Design the rear end wall of a small hopper for loose electronic chips. The hopper's trough is bent from 1.5 mm stainless sheet and is open at the back. Take the middle of its underside as datum. Its outer section is 60 mm wide from 0 to 38 mm up, then splays evenly to 148 mm wide at 94 mm. The trough lies on the floor of a chute, which is bent from the same sheet, 66 mm wide outside, and reaches 2 mm past the trough's open end. The wall closes that end for good. No chip as small as 1.6 x 0.8 mm may slip through or lodge in the joint. The operator pours chips in from above, up to 1 litre or about 2 kg, and the whole hopper is shaken by a vibrator. Sixty a year.

The load is small: 2 kg of chips press on the wall with less than their weight. Tightness and a clean rim matter more. A wall screwed on would leave gaps and could work loose under vibration, so this one is welded to the trough. It is therefore the same 304 sheet, 1.5 thick.

Its outline follows the trough's outer section: 60 wide to 38 up, then out to 148 at 94. The edges lie flush except at the trough's rounded bends, and the seam runs along the outside. Underneath it is ground flush, as the trough lies on the chute's floor there; at the sides the chute leaves it 1.5.

Above the trough the wall goes on to 99, so that chips poured against it fall back in. There the sheet is bent outward into a lip 14 deep across the full 148. The lip stiffens the longest free edge, and its bend, radius 3 outside, gives a smooth rim to pour over.

Laser cutting gives the outline and one bend the lip, with no tooling. Tumbling takes off the burrs.

The model, in build123d:

```python
"""Hopper back. It is drawn lying flat: the origin is the middle of the trough's underside at its open end, y is up, and z points away from the trough."""

from build123d import *

SHEET = 1.5
CHUTE = (66, 192, 38)
HOPPER_TOP_W = 148
HOPPER_H = 94
HOPPER_NECK = 38
Z = Vector(0, 0, 1)


def plan(z=0):
    return Plane.XY.offset(z)


def outline(plane, corners):
    """A closed sketch through corners (u, v), or (u, v, radius) where they are rounded."""
    with BuildSketch() as sketch:
        Polygon(*[c[:2] for c in corners], align=None)
        for u, v, radius in (c for c in corners if len(c) > 2):
            fillet(sketch.vertices().sort_by_distance((u, v, 0))[0], radius)
    return plane * sketch.sketch


def folded(plane, line, t=SHEET):
    """The section of a bent sheet: line is one face, the metal lies to its left, and the inner radii equal t."""
    points = [Vector(*p) for p in line]
    lefts = [Z.cross(b - a).normalized() for a, b in zip(points, points[1:])]
    near, far = [line[0]], [tuple(points[0] + lefts[0] * t)[:2]]
    for p, n, m in zip(points[1:-1], lefts, lefts[1:]):
        q, outside = p + (n + m) * (t / (1 + n.dot(m))), n.cross(m).Z > 0
        near.append((p.X, p.Y, 2 * t if outside else t))
        far.append((q.X, q.Y, t if outside else 2 * t))
    return outline(plane, [*near, line[-1], tuple(points[-1] + lefts[-1] * t)[:2], *far[::-1]])


def pan(corners, flanges, t=SHEET):
    """A flat sheet on z = 0 with flanges folded up: corners anticlockwise, flanges {edge: (height, set back at its start, at its end)}."""
    points = [Vector(*c) for c in corners]
    inward = [Z.cross(b - a).normalized() for a, b in zip(points, points[1:] + points[:1])]
    base = []
    for k, p in enumerate(points):
        n, m = inward[k - 1], inward[k]
        a, b = (2 * t * (edge % len(points) in flanges) for edge in (k - 1, k))
        base.append(p + Vector(a * m.Y - b * n.Y, b * n.X - a * m.X) / n.cross(m).Z)
    extrude(outline(plan(), [(p.X, p.Y) for p in base]), amount=t, dir=Z)
    for k, (height, first, last) in flanges.items():
        run = base[(k + 1) % len(base)] - base[k]
        across = Plane(base[k] + run.normalized() * first, x_dir=-inward[k], z_dir=-run)
        extrude(folded(across, [(-t, 0), (2 * t, 0), (2 * t, height)], t), amount=run.length - first - last, dir=run.normalized())


def hopper_line():
    neck, rim = CHUTE[0] / 2 - 2 * SHEET, HOPPER_TOP_W / 2
    return [(-rim, HOPPER_H), (-neck, HOPPER_NECK), (-neck, 0), (neck, 0), (neck, HOPPER_NECK), (rim, HOPPER_H)]


with BuildPart() as back:
    line = hopper_line()
    pan([*line[2:], (line[-1][0], HOPPER_H + 5), (line[0][0], HOPPER_H + 5), *line[:2]], {4: (14, 0, 0)})

result = back.part
```
